- Underside cover of an injector head, removed to reach its motor and drive board.
- Origin: ram axis at the head's rear end; y up, z forward, x to the right as seen from the front.
- Rim above: y -40, 90 mm wide, z 0 to 267; the joint takes 2 mm foam tape. At its front, from z 264 on, a 110 mm round barrel dips below the rim.
- Bearing block: underside at y -154, M4 threads at x ±16, z 84.
- Tilt bracket, right side: a pad flush at x 45, 58 wide, round-ended about y -70, z 204, open upward. Its M4 thread is at y -64, z 155, in a face at x 41.8.
- Inside: motor, 60 square, centred at y -115.5, z 90 to 205; cable loop down to y -135.
- An M12 socket in the front at y -92.
- Flame-retardant, splashes, disinfectant; 150 a year.

A deep tub with a notch in one side and a socket in a sloping front would need a mould with slides. At 150 a year it is printed in tough UL 94 V-0 resin, then filled and painted against disinfectant.

It is 90 mm wide like the rim above, with 3 mm walls, and its floor is at y -160. All along the rim, the barrel and the bracket's pad it keeps a gap of 1.3 mm, which squeezes the 2 mm foam by a third and keeps splashes out. The barrel begins at z 264, but the leaning front wall by itself reaches only z 263.2 at the middle, so over 39 mm the foam would have nothing to press on and splashes would get in. A lip 3 mm thick therefore carries that edge out to z 267, with the foam on it from z 264.

Two 12 mm bosses rise from the floor to the block's underside, so the M4 screws clamp solid resin and don't bend the floor. Their heads sink 2 mm. A third screw draws the side wall to the bracket.

The front leans back 13 degrees, from z 267 at the rim to 239 at the foot, and has a 12.4 mm hole for the socket. Rear corners are rounded 12 mm, bottom edges 6.

CAD program (build123d, mm):

```python
"""Lower box."""

import math
from build123d import *

RIGHT, LEFT = (1, 0, 0), (-1, 0, 0)
BACK, FRONT = (0, 1, 0), (0, -1, 0)
STANDING = (Align.CENTER, Align.CENTER, Align.MIN)
CLEAR = {3: 3.4, 4: 4.5, 5: 5.5, 6: 6.6, 8: 9}


def mirrored(*points):
    """Each point and its twin on the other side of x = 0."""
    return [(side * x, *rest) for x, *rest in points for side in (1, -1)]


def polar(r, angle):
    return (r * math.cos(math.radians(angle)), r * math.sin(math.radians(angle)))


def at_y(y, points):
    return [(x, y, z) for x, z in points]


def at_x(x, points):
    return [(x, y, z) for y, z in points]


SOCKET_D = 12
HOUSING_D = 58
PIVOT = (-70, 204)  # y and z of the tilt axis in the head
BARREL_D = 110
COVER_WALL = 3
CAP_EDGE = 12
BOX_HALF, SEAM_Y, BOX_BOTTOM, BOX_L, BOX_FOOT_L, BOX_EDGE, COVER_GAP = 45, -40, -160, 267, 239, 6, 1.3
WARMER_Y = -92
BLOCK_Z = 78
BLOCK_BOTTOM = -154
MOTOR_PLATE_T = 12
BOX_SCREWS, BOX_SIDE_SCREW = mirrored((16, BLOCK_Z + MOTOR_PLATE_T / 2)), (-64, 155)


def pointing(points, way):
    return [Location(Plane(p, z_dir=way)) for p in points]


def drill(points, way, d, depth):
    with Locations(*pointing(points, way)):
        Cylinder(d / 2, depth, align=STANDING, mode=Mode.SUBTRACT)


def boss(points, way, d, length):
    with Locations(*pointing(points, way)):
        Cylinder(d / 2, length, align=STANDING)


def disc(d, z0, z1, mode=Mode.ADD):
    with Locations((0, 0, z0)):
        Cylinder(d / 2, z1 - z0, align=STANDING, mode=mode)


BOX_SLANT = math.degrees(math.atan2(BOX_L - BOX_FOOT_L, SEAM_Y - BOX_BOTTOM))
WARMER = Plane((0, WARMER_Y, BOX_L - (SEAM_Y - WARMER_Y) * math.tan(math.radians(BOX_SLANT))), x_dir=RIGHT, z_dir=(0, *polar(1, 90 + BOX_SLANT)))


def box_body(gap, wall=0):
    top, low, lean = SEAM_Y - gap, BOX_BOTTOM + wall, math.tan(math.radians(BOX_SLANT))
    front = lambda y: BOX_L - wall / math.cos(math.radians(BOX_SLANT)) - (SEAM_Y - y) * lean
    with BuildPart() as body:
        with BuildSketch(Plane.YZ):
            Polygon((SEAM_Y + 20, wall), (SEAM_Y + 20, front(SEAM_Y + 20)), (low, front(low)), (low, wall), align=None)
        extrude(amount=BOX_HALF - wall, both=True)
        fillet(body.faces().sort_by(Axis.Z)[0].edges().filter_by(Axis.Y), CAP_EDGE - wall)
        fillet(body.faces().sort_by(Axis.Z)[-1].edges().sort_by(SortBy.LENGTH)[-2:], BOX_EDGE + 1 - wall)
        fillet(body.faces().sort_by(Axis.Y)[0].edges(), BOX_EDGE - wall)
        if not wall:
            disc(BARREL_D + 2 * (gap + COVER_WALL), BOX_FOOT_L, BOX_L)  # hollowed with the box, it leaves the lip that bears the foam under the barrel
        split(bisect_by=Plane.XZ.offset(-top), keep=Keep.TOP)
    return body.part


def box_shell(gap):
    """Its rim keeps that gap from the barrel and from the tilt bracket's pad."""
    with BuildPart() as shell:
        add(box_body(gap))
        add(box_body(gap, COVER_WALL), mode=Mode.SUBTRACT)
        disc(BARREL_D + 2 * gap, BOX_FOOT_L, BOX_L + 1, Mode.SUBTRACT)
        with BuildSketch(Plane.YZ.offset(BOX_HALF)), Locations(PIVOT):
            Circle(HOUSING_D / 2 + gap)
            Rectangle(HOUSING_D, HOUSING_D + 2 * gap, align=(Align.MIN, Align.CENTER))
        extrude(amount=-COVER_WALL, mode=Mode.SUBTRACT)
    return shell.part


with BuildPart() as box:
    add(box_shell(COVER_GAP))
    boss(at_y(BLOCK_BOTTOM, BOX_SCREWS), FRONT, 12, 4)
    drill(at_y(BOX_BOTTOM, BOX_SCREWS), BACK, CLEAR[4], 6)
    drill(at_y(BOX_BOTTOM, BOX_SCREWS), BACK, 8.5, 2)
    drill(at_x(BOX_HALF, [BOX_SIDE_SCREW]), LEFT, CLEAR[4], COVER_WALL)
    drill([WARMER.origin], -WARMER.z_dir, SOCKET_D + 0.4, COVER_WALL + 1)

result = box.part
```
